Four of these lean together, at right angles to each other, to carry a small head plate above a square frame. The plate holds an aiming laser.

From the common vertical axis, each strut starts 32.65 mm out, at the middle of a frame rail whose flat top is 12.7 mm wide. It ends 11 mm out, under the head plate, 36.5 mm higher. The plate is 36 mm square and 3.04 mm thick. Neighbouring struts must not touch under it.

If someone pushes the laser, a strut sees about 50 N along its length and up to 0.7 N m of bending at its ends. Each pedestal takes four, so eight a year.

Room decides this piece, not load. The strut leans 30.7 degrees, so its footprint is longer than the tube is wide. With 12.7 mm tube the footprint would be 14.8 mm long. It would overhang the plate and run into its neighbours near the axis. Square tube of 9.525 mm leaves an 11.1 mm footprint, which fits both the rail's top and the plate and keeps the four apart.

I use 6061 with a 1.2 mm wall, thick enough to weld to the 3 mm plate. Its 40 mm² carry 50 N at 1.3 MPa, and 0.7 N m over 99 mm³ adds 7 MPa.

Both ends are sawn at 30.7 degrees, parallel to each other, so they lie flat on rail and plate. The length is 42.4 mm on the centre line. Welding round both ends closes the tube, so a 3 mm hole in the inner face lets the hot air out.

The model, in FreeCAD:

```python
"""Pedestal strut. It lies along x with its middle at the origin; the head plate's end is at +x, and the inner face, toward the pedestal's axis, at +y."""

import math
import FreeCAD as App
import Part
from FreeCAD import Vector

TUBE = 12.7
TUBE_L = 19.05
TUBE_S = 9.525
THIN_WALL = 1.2
VENT = 3  # in each tube that welding closes
WHEEL_D = 127
AXLE_Z = WHEEL_D / 2
BLOCK_H = 18
DECK_Z = AXLE_Z - BLOCK_H  # top of the robot's deck, on which the pedestal stands
PEDESTAL_W = 78
PEDESTAL_H = 118
HEAD_Z = 200
STRUT_HEAD = 11
PEDESTAL_MID = (PEDESTAL_W - TUBE) / 2
PEDESTAL_TOP = DECK_Z + PEDESTAL_H
STRUT_LEAN = math.degrees(math.atan2(PEDESTAL_MID - STRUT_HEAD, HEAD_Z - PEDESTAL_TOP))
STRUT_LENGTH = math.hypot(PEDESTAL_MID - STRUT_HEAD, HEAD_Z - PEDESTAL_TOP)


def mitred_bar(length, mitre, w):
    """A square bar along x, with both ends cut at the same slant."""
    x, y = length / 2, w / 2
    slant = y * math.tan(math.radians(mitre))
    outline = Part.makePolygon([
        Vector(-x - slant, -y, -w / 2),
        Vector(x - slant, -y, -w / 2),
        Vector(x + slant, y, -w / 2),
        Vector(-x + slant, y, -w / 2),
        Vector(-x - slant, -y, -w / 2),
    ])
    return Part.Face(outline).extrude(Vector(0, 0, w))


def make_pedestal_strut():
    outside = mitred_bar(STRUT_LENGTH, STRUT_LEAN, TUBE_S)
    inside = mitred_bar(STRUT_LENGTH, STRUT_LEAN, TUBE_S - 2 * THIN_WALL)
    vent = Part.makeCylinder(VENT / 2, TUBE_L, Vector(0, 0, 0), Vector(0, 1, 0))
    return outside.cut(inside).cut(vent)


result = make_pedestal_strut()
Part.show(result)
```
